This part joins a robot's arm to its fore-and-aft shoulder slide. Any error in squareness tilts the hand, some 430 mm ahead.

Datum: the tops of two rail blocks, and the vertical plane of the arm shaft's end face.
- Blocks: 42 mm long and 32 mm wide, centred 50 mm apart along the travel and 28 mm inboard of the plane; four M3 threads each, on 20 × 25 mm.
- Shaft: axis 37 mm up, midway between the blocks; end 40 mm across with a 20 mm spigot 3 mm long, four M5 threads on 15 mm radius at 45°, and a 5 mm dowel 15 mm above the axis.
- Belt clamp underneath: two 2.9 mm screws, ±6 mm along, 55 mm inboard.
- One M3 cable standoff, 39.5 mm inboard: 25 mm along to one side on the left arm, to the other on the right.
- End buffers: 2 mm of rubber on steel pins, centred 14 mm inboard; faces 146 mm apart, from below the blocks up to 9 mm above them. Total travel is 54 mm.

The 6 kg arm gives 16 N m of twist about the shaft and 9 N m of bending. 24 a year.

Squareness between the seat and the shaft's face matters more than strength. A bolted or welded angle would add a joint just there, so this is one angle milled from solid 6061-T6, with both faces and the spigot's bore cut in one set-up.

The buffers set the length: 146 − 54 = 92 mm. At the brief's 50 mm the blocks' outer ends would lie 50 + 42 = 92 mm apart too, and the buffers would also strike the blocks' plastic end caps, which must not serve as stops. The blocks slide freely on their rail until they are screwed to this part, so its eight holes set them 46 mm apart, and the slide's designer is asked to show them there. Their outer ends then lie 46 + 42 = 88 mm apart, 2 mm back at each end, as much as the rubber is thick. The base is 70 mm wide, which takes in the clamp's screws, and the upright is 63 mm high, which leaves over 7 mm above the dowel's slot. Both walls are 10 mm thick. Across the 20 mm bore, 9 N m gives 9,000/(72 × 10²/6) = 7.5 MPa, so the walls are there for stiffness.

The bore centres the shaft. The dowel sits in a slot 5.03 mm wide and 1.5 mm longer than that, pointing at the bore. It sets only the angle, so no two holes have to match. Eight 3.4 mm holes reach the rail blocks from above.

The model, in FreeCAD:

```python
"""Carriage. Its seat on the rail blocks and its face for the shaft are milled square in one set-up: they keep the hand's sweep level."""

import math
import FreeCAD as App
import Part
from FreeCAD import Vector

SIDES = (-1, 1)  # right, left
NY = Vector(0, -1, 0)
NZ = Vector(0, 0, -1)
CLEAR = {2.5: 2.9, 3: 3.4, 4: 4.5, 5: 5.5, 6: 6.6, 8: 9, 10: 11}
CAB_TOP = 515
HEM = CAB_TOP + 280
ELBOW = (108, 226, HEM + 5)
SHOULDER = (-158, 218)
SHOULDER_Z = ELBOW[2] + SHOULDER[1]
DECK = SHOULDER_Z - 53
RAIL_Y = 100
BLOCK, BLOCK_HOLES, BLOCK_SPREAD = (42, 32, 16), (20, 25), 46  # MGN15C; the spread keeps the blocks' ends 2 behind the carriage's, clear of the buffers
CARRIAGE, CARRIAGE_WALL, CARRIAGE_Y = (92, 70, 63), 10, 128
BELT_Y = 58
SHAFT_PILOT = 20
SHAFT_SCREWS = 15
DOWEL = (5, 12)
DOWEL_SLOT = 1.5
CLIP_OFFSET = 10.5
CARRIAGE_CLIP = (25, 99)


def rod(at, way, d, length):
    return Part.makeCylinder(d / 2, length, Vector(*at), way)


def ring_of(radius, count, start=0):
    return [(radius * math.cos(a), radius * math.sin(a)) for a in (math.radians(start + k * 360 / count) for k in range(count))]


def corners(x, y, at=(0, 0)):
    return [(at[0] + i * x / 2, at[1] + j * y / 2) for i in SIDES for j in SIDES]


def lengthwise(points, x0, x1):
    """An outline in y, z between two values of x."""
    spots = [Vector(x0, y, z) for y, z in points]
    return Part.Face(Part.makePolygon(spots + spots[:1])).extrude(Vector(x1 - x0, 0, 0))


def down(d, spots, top, depth):
    """Holes along -z."""
    return [rod((x, y, top), NZ, d, depth) for x, y in spots]


SHAFT_Z = SHOULDER_Z - DECK - BLOCK[2]
SHAFT_RING = ring_of(SHAFT_SCREWS, 4, 45)
DOWEL_FREE = DOWEL[0] + 0.03
CARRIAGE_SCREWS = [p for s in SIDES for p in corners(*BLOCK_HOLES, (s * BLOCK_SPREAD / 2, RAIL_Y - CARRIAGE_Y))]
CLAMP_SCREWS = [(s * 6, BELT_Y + 15 - CARRIAGE_Y) for s in SIDES]
CARRIAGE_STANDOFFS = [(s * CARRIAGE_CLIP[0], CARRIAGE_CLIP[1] - CLIP_OFFSET - CARRIAGE_Y) for s in SIDES]  # one for each hand
CARRIAGE_BASE_HOLES = [*down(CLEAR[3], CARRIAGE_SCREWS + CLAMP_SCREWS, CARRIAGE_WALL, CARRIAGE_WALL), *down(3, CARRIAGE_STANDOFFS, CARRIAGE_WALL, CARRIAGE_WALL)]
CARRIAGE_FACE_HOLES = [rod((x, 0, SHAFT_Z + z), NY, CLEAR[5], CARRIAGE_WALL) for x, z in SHAFT_RING]


def dowel_slot(at, datum):
    """It points at the pilot or dowel that locates the piece, so that it only clocks it, and no two holes have to match."""
    half, r = (DOWEL_FREE + DOWEL_SLOT) / 2, DOWEL_FREE / 2
    centre = Vector(at[0], 0, at[1])
    along = (Vector(datum[0], 0, datum[1]) - centre).normalize()
    aside = along.cross(NY)
    a = centre + along * (half - r) + aside * r
    b = centre + along * (half - r) - aside * r
    c = centre - along * (half - r) - aside * r
    d = centre - along * (half - r) + aside * r
    edges = [
        Part.Arc(a, centre + along * half, b).toShape(),
        Part.LineSegment(b, c).toShape(),
        Part.Arc(c, centre - along * half, d).toShape(),
        Part.LineSegment(d, a).toShape(),
    ]
    return Part.Face(Part.Wire(edges)).extrude(NY * CARRIAGE_WALL)


CARRIAGE_SLOT = dowel_slot((0, SHAFT_Z + SHAFT_SCREWS), (0, SHAFT_Z))

long, wide, high = CARRIAGE
angle = lengthwise([(0, 0), (0, high), (-CARRIAGE_WALL, high), (-CARRIAGE_WALL, CARRIAGE_WALL), (-wide, CARRIAGE_WALL), (-wide, 0)], -long / 2, long / 2)
angle = angle.cut([rod((0, 0, SHAFT_Z), NY, SHAFT_PILOT, CARRIAGE_WALL), CARRIAGE_SLOT])
angle = angle.cut(CARRIAGE_BASE_HOLES + CARRIAGE_FACE_HOLES)

result = angle.removeSplitter()
Part.show(result)
```
